This frame stands a self-inking date stamp on the paper (z=0) and must turn its type unit 180° while a cap drives a 3 mm pivot rod from z=26.1 to z=8.6 mm; the cap lets the rod sway 3.7 mm each way, and the type must leave its pad squarely for 1.3 mm. The unit is 27.3 mm over its cheeks, each with a straight track 2.7 mm wide and 1.35 mm deep, running from the pivot away from the type. Above come a pad tray, 29.2 mm wide over its runners, 27.2 mm wide in its top 1.5 mm, and 7.1 mm high with its underside at z=34 and two 0.4 mm roof notches 10.3 mm off centre, a 13 mm spring (11.2 mm inside) standing at z=42.8, and the cap, with ribs 33.1 mm apart, legs landing at z=2.8 under 100 N, and a barb to catch at z=49.8; 300,000 a year.

The turn comes from a fixed pin in each cheek's track. I put the pins at z = 17.35 mm, halfway down the rod's travel, and bow the rod's slot round them at 3.4 mm radius, which leaves 0.7 mm between rod and pin, or 0.4 mm with the slot's play taken up. The slot is straight for 1.95 mm at each end, more than the 1.3 mm asked, and only 3.2 mm wide at the very ends, so the type meets pad and paper squarely.

ABS suits this: one moulding carries the 2.4 mm pins, the tray's ledges and two sprung tongues 1.1 mm thick that click into the tray's notches. Slides from front and back meet in the window, so it is drafted from its middle.

The side walls stand 27.8 mm apart and are 2.6 mm thick at the base. Beside the tray they thin to about 1.2 mm, the price of a slim body. A 10.6 mm boss centres the spring. Each side has a lock notch, so the cap can go on either way round.

The part in CadQuery (millimetres):

```python
"""Frame."""

import math
import cadquery as cq

PLAY = 0.2  # of moulded running fits
DRAFT = 0.6
ROOT_R = 0.4  # of inside corners
SLIT = 1  # round a sprung tongue
STROKE = 17.5
TYPE_REACH = 9.2  # from the pivot to the printing face
OVERTRAVEL = 0.6  # 0.3 goes in the rod's play, so that the type can reach 0.3 beyond the foot
RISE = 0.4  # the pad stops the return; the cam slots go on this far, and stop it when the tray is out
PIVOT_Z = STROKE + TYPE_REACH - OVERTRAVEL
GUIDE_Z = PIVOT_Z - STROKE / 2
GUIDE_D, GUIDE_L = 2.4, 1.4
CAM_BOW, CAM_ANGLE, CAM_PLAY = 3.4, 30, 0.6
SLOT_W = 3.2  # of the ends of the cam slots
ROD_D = SLOT_W - PLAY
FOOT_W, FOOT_D, FOOT_T, FOOT_EDGE = 43, 28, 2.8, 1.2
FOOT_BOW, FOOT_CORNER, OPENING_D = 115, 3.5, 21.2
VENT_X, VENT_W, VENT_L = 18.5, 1.8, 8  # a slot in the foot beside each wall
FRAME_W, FRAME_D, FRAME_H, FRAME_BOW, FRAME_CORNER = 33, 22.6, 53.5, 230, 1
GAP_W = 27.8  # between the side walls
WINDOW_W, LEDGE_Z, DECK_Z = 29.6, 34, 41.3
DECK_T, BOX_WALL = 1.5, 1.5
RAIL_Y, RAIL_W, RAIL_H = 7.2, 2, 1  # the cap's ribs run outside these rails
TONGUE_X, TONGUE_W, TONGUE_L, TONGUE_T, TONGUE_TIP = 10.3, 5, 8.2, 1.1, 1.8  # two detents for the tray
DETENT_R, DETENT_BITE, DETENT_PRELOAD = 1.2, 0.4, 0.05
KEY_L, KEY_H = 5, 1.3  # lugs that stop the runners of a tray that is upside down
LEG_Z = FOOT_T + STROKE
LOCKED = 5  # of the stroke: the wheels stand out at the front, where a finger's push loads the barb; the chosen row shows at the back, and the tray is free
LOCK_Z = 12.5
LOCK_L = 22
NOTCH_W = 3
NOTCH_H = 6
NOTCH_RAMP = 2.4
SPRING_Z = DECK_Z + DECK_T
BOSS_D, BOSS_H, BOSS_WALL, BOSS_LEAD = 10.6, 4, 1.1, 0.5
TRAY_H = DECK_Z - LEDGE_Z - PLAY


def tan(degrees):
    return math.tan(math.radians(degrees))


def barrel(width, depth, bow, corner):
    """A plan with straight sides and a bowed front and back."""
    x = width / 2
    y = depth / 2 - bow + math.sqrt(bow**2 - x**2)
    return (
        cq.Sketch()
        .arc((x, y), (0, depth / 2), (-x, y))
        .segment((-x, -y))
        .arc((0, -depth / 2), (x, -y))
        .close()
        .assemble()
        .vertices()
        .fillet(corner)
        .reset()
    )


def spring_boss():
    outer, inner = BOSS_D / 2, BOSS_D / 2 - BOSS_WALL
    lead_z = BOSS_H - BOSS_LEAD
    return (
        cq.Workplane("XZ")
        .polyline(
            [
                (inner, 0),
                (outer, 0),
                (outer - lead_z * tan(DRAFT), lead_z),
                (outer - BOSS_H * tan(DRAFT) - BOSS_LEAD, BOSS_H),
                (inner + BOSS_H * tan(DRAFT), BOSS_H),
            ]
        )
        .close()
        .revolve(360, (0, 0, 0), (0, 1, 0))
    )


def window():
    """The room between the side walls and for the tray, drafted from its middle to front and back."""

    def outline(spread):
        gap, tray = GAP_W / 2 + spread, WINDOW_W / 2 + spread
        bottom, ledge, deck = -DECK_Z - spread, LEDGE_Z - spread, DECK_Z + spread
        return [
            (-gap, bottom),
            (gap, bottom),
            (gap, ledge),
            (tray, ledge),
            (tray, deck),
            (-tray, deck),
            (-tray, ledge),
            (-gap, ledge),
        ]

    return (
        cq.Workplane("XZ")
        .polyline(outline(0))
        .close()
        .workplane(offset=FOOT_D)
        .polyline(outline(FOOT_D * tan(DRAFT)))
        .close()
        .loft(ruled=True)
        .mirror("XZ", union=True)
    )


def cam_slot():
    """Loose in the bow; straight and close at both ends, so that the type meets pad and paper squarely."""
    c, s = math.cos(math.radians(CAM_ANGLE)), math.sin(math.radians(CAM_ANGLE))
    ramp = CAM_BOW / s
    half = (ROD_D + CAM_PLAY) / 2
    inner, outer = CAM_BOW - half, CAM_BOW + half
    slot = (
        cq.Workplane("YZ", origin=(0, 0, GUIDE_Z))
        .moveTo(half * c, ramp + half * s)
        .lineTo(outer * c, outer * s)
        .threePointArc((outer, 0), (outer * c, -outer * s))
        .lineTo(half * c, -ramp - half * s)
        .threePointArc((-half * s, -ramp - half * c), (-half * c, -ramp + half * s))
        .lineTo(inner * c, -inner * s)
        .threePointArc((inner, 0), (inner * c, inner * s))
        .lineTo(-half * c, ramp - half * s)
        .threePointArc((-half * s, ramp + half * c), (half * c, ramp + half * s))
        .close()
        .extrude(FOOT_W, both=True)
    )
    for start, end in ((GUIDE_Z + ramp, PIVOT_Z + RISE - PLAY / 2), (GUIDE_Z - ramp, PIVOT_Z - STROKE - PLAY / 2)):
        slot = slot.union(
            cq.Workplane("YZ", origin=(0, 0, (start + end) / 2))
            .slot2D(abs(end - start) + SLOT_W, SLOT_W, 90)
            .extrude(FOOT_W, both=True)
        )
    return slot


def lock_notches():
    """One in each side wall, as the cap goes on either way round; the sloping floor throws out a barb that is held in while stamping"""
    x = GAP_W / 2
    top = LEG_Z + LOCK_Z + LOCK_L - LOCKED
    bottom = top - NOTCH_H
    return (
        cq.Workplane("XZ")
        .polyline(
            [
                (x, top),
                (x, bottom + NOTCH_RAMP),
                (x + NOTCH_RAMP, bottom),
                (x + FOOT_W, bottom),
                (x + FOOT_W, top),
            ]
        )
        .close()
        .extrude(NOTCH_W / 2, both=True)
        .mirror("YZ", union=True)
    )


frame = cq.Workplane("XY").placeSketch(barrel(FRAME_W, FRAME_D, FRAME_BOW, FRAME_CORNER)).extrude(FRAME_H, taper=DRAFT)
for side in (1, -1):
    frame = frame.union(
        cq.Workplane("XY", origin=(0, side * (RAIL_Y - RAIL_W / 2), 0))
        .rect(FRAME_W + 2 * RAIL_H, RAIL_W)
        .extrude(FRAME_H, taper=DRAFT)
    )

# spring box
inset = 2 * (BOX_WALL + FRAME_H * tan(DRAFT))
spring_box = (
    cq.Workplane("XY", origin=(0, 0, FRAME_H))
    .placeSketch(barrel(FRAME_W - inset, FRAME_D - inset, FRAME_BOW, FRAME_CORNER))
    .extrude(SPRING_Z - FRAME_H, taper=DRAFT)
    .faces("<Z")
    .edges()
    .fillet(ROOT_R)
)
frame = frame.cut(spring_box).union(spring_boss().translate((0, 0, SPRING_Z))).cut(window())
keys = (
    cq.Workplane("XY", origin=(0, 0, DECK_Z - KEY_H))
    .pushPoints([((GAP_W + BOX_WALL) / 2, 0), (-(GAP_W + BOX_WALL) / 2, 0)])
    .rect(BOX_WALL, KEY_L)
    .extrude(KEY_H + PLAY)
)
frame = frame.union(keys)

# foot
foot = (
    cq.Workplane("XY")
    .placeSketch(barrel(FOOT_W, FOOT_D, FOOT_BOW, FOOT_CORNER))
    .extrude(FOOT_T, taper=DRAFT)
    .faces(">Z")
    .edges()
    .fillet(FOOT_EDGE)
)
opening = window().intersect(cq.Workplane("XY").box(FOOT_W, OPENING_D, 4 * FOOT_T))
vents = (
    cq.Workplane("XY")
    .pushPoints([(VENT_X, 0), (-VENT_X, 0)])
    .rect(VENT_W - 2 * ROOT_R, VENT_L - 2 * ROOT_R)
    .offset2D(ROOT_R)
    .extrude(FOOT_T, taper=DRAFT)
)
frame = frame.union(foot.cut(opening).cut(vents))

frame = frame.cut(cam_slot())
guides = (
    cq.Workplane("YZ", origin=(GAP_W / 2 - GUIDE_L, 0, GUIDE_Z))
    .circle(GUIDE_D / 2)
    .extrude(GUIDE_L + 1)
    .mirror("YZ", union=True)
)
frame = frame.union(guides).cut(lock_notches())

# two sprung tongues in the deck, each with a detent under its tip
tongue_l = TONGUE_L + TONGUE_TIP
detent_z = LEDGE_Z + TRAY_H - DETENT_BITE - DETENT_PRELOAD + DETENT_R
detent_top = DECK_Z + PLAY
detent_y = math.sqrt(DETENT_R**2 - (detent_top - detent_z) ** 2)
for x in (TONGUE_X, -TONGUE_X):
    tongue = (
        cq.Workplane("XY", origin=(x, TONGUE_L - tongue_l / 2, DECK_Z))
        .rect(TONGUE_W, tongue_l)
        .extrude(DECK_T)
    )
    slit = (
        cq.Workplane("XY", origin=(x, TONGUE_L - (tongue_l + SLIT) / 2, DECK_Z))
        .rect(TONGUE_W + 2 * SLIT, tongue_l + SLIT)
        .extrude(DECK_T)
        .cut(tongue)
    )
    detent = (
        cq.Workplane("YZ", origin=(x, 0, 0))
        .moveTo(-detent_y, detent_top)
        .threePointArc((0, detent_z - DETENT_R), (detent_y, detent_top))
        .close()
        .extrude(TONGUE_W / 2, both=True)
    )
    frame = frame.cut(slit).cut(tongue.translate((0, 0, TONGUE_T))).union(detent)

result = frame
```
